- Long side of a spill tray under a chemical plant. Each tray has two; 24 a year.
- The tray's floor is a PVC plinth, 628 x 2,780. The kerbs stand on its edge, and two short ones close the ends between them.
- The tray must hold 72 L: two tanks of 20 L and a bath of 32 L. The pumps, tanks and filters standing in it take about a quarter of its volume.
- Supply lines come up through a collar in the floor, whose rim is 65 above the plinth. A spill must not reach that rim.
- A PVC drip ledge, 750 long, rests on top of the front kerb and leads drips from the hoses into the tray.
- Liquids: 49% hydrofluoric acid and isopropyl alcohol at room temperature, standing until they are pumped out.

Height is the one size that matters here, and it is held from both sides.

- **Height 60:** with kerbs 10 thick the tray measures 608 x 2,760 inside, so it holds 608 × 2,760 × 60 = 100 L. Less a quarter for the equipment, 75 L remain against the 72 needed. At 55 there would be only 69 L. Above 65, a full tray would run down the collar before it reached the kerb's top.
- **Thickness 10:** 60 mm of liquid presses with only some 0.7 kPa at the foot, so strength asks for nothing. The edge gives the drip ledge a seat.
- **Length 2,780:** the full plinth in one piece, so no joint lies along the side.
- **Material:** PVC stands a spill of this acid, and it welds to plinth and ledge into a tight tray.
- **Process:** a plain strip without holes needs only the panel saw. Our router takes 2.5 m, so it couldn't cut this length anyway.

The part in OpenSCAD (millimetres):

```openscad
// Long kerb.

$fn = 96;

SHEET = 10;
PLINTH_Y = [715, 3495];
KERB_H = 60;  // the tray holds 100 L: more than both buffer tanks and the bath

function span(middle, size) = [middle - size / 2, middle + size / 2];

module block(x, y, z) {
    translate([min(x), min(y), min(z)])
        cube([abs(x[1] - x[0]), abs(y[1] - y[0]), abs(z[1] - z[0])]);
}

x = span(0, SHEET);
y = PLINTH_Y;
z = [0, KERB_H];

block(x, y, z);
```
